Four short legs hold up the middle of a router's welded steel bed, so that its table does not sag between the side walls. Each is welded between a tapped foot plate, whose top is 20 mm above the floor and which is cut to suit the leg, and the underside of a bed tube at 105 mm. Two legs stand under tubes 160 mm wide, and two under a tube 100 mm wide. A leg carries up to 11 kN straight down, and the levelling screw in the foot plate needs free space above it. The yearly need is 240.

The height is given: 105 less 20 leaves 85 mm. The screw may come up through the foot plate, so the leg has to be hollow, and a piece of rectangular tube does that with two square saw cuts.

I choose 160 x 80 mm with 5 mm walls. Turned lengthwise, the 80 mm side fits under the 100 mm tube and leaves 10 mm on each side for the weld. The 160 mm side gives a long weld to the tube above. It does not help against tipping while the bed is being levelled, because each foot plate then stands on one screw in its middle. Strength does not decide the size: 11 kN on about 2,300 mm² is 5 MPa. S235 welds to both neighbours without special care. One length serves all four places.

CAD program (FreeCAD, mm):

```python
"""Middle leg."""

import FreeCAD as App
import Part
from FreeCAD import Vector

POST = 160
TUBE_WALL, TUBE_R = 5, 6
SOLE_T = 20  # tapped M20 for the levellers of the site
FRAME_Z = 105
LEG_D = 80


def rounded_bar(width, height, length, radius):
    """A solid bar along z with rounded corners, centred on the origin."""
    bar = Part.makeBox(width, height, length, Vector(-width / 2, -height / 2, -length / 2))
    corners = [e for e in bar.Edges if e.BoundBox.ZLength > length / 2]
    return bar.makeFillet(radius, corners)


def tube(width, height, length, wall=TUBE_WALL, radius=TUBE_R):
    """A hollow section, centred on the origin."""
    outer = rounded_bar(width, height, length, radius)
    inner = rounded_bar(width - 2 * wall, height - 2 * wall, length, radius - wall)
    return outer.cut(inner)


result = tube(POST, LEG_D, FRAME_Z - SOLE_T)
Part.show(result)
```
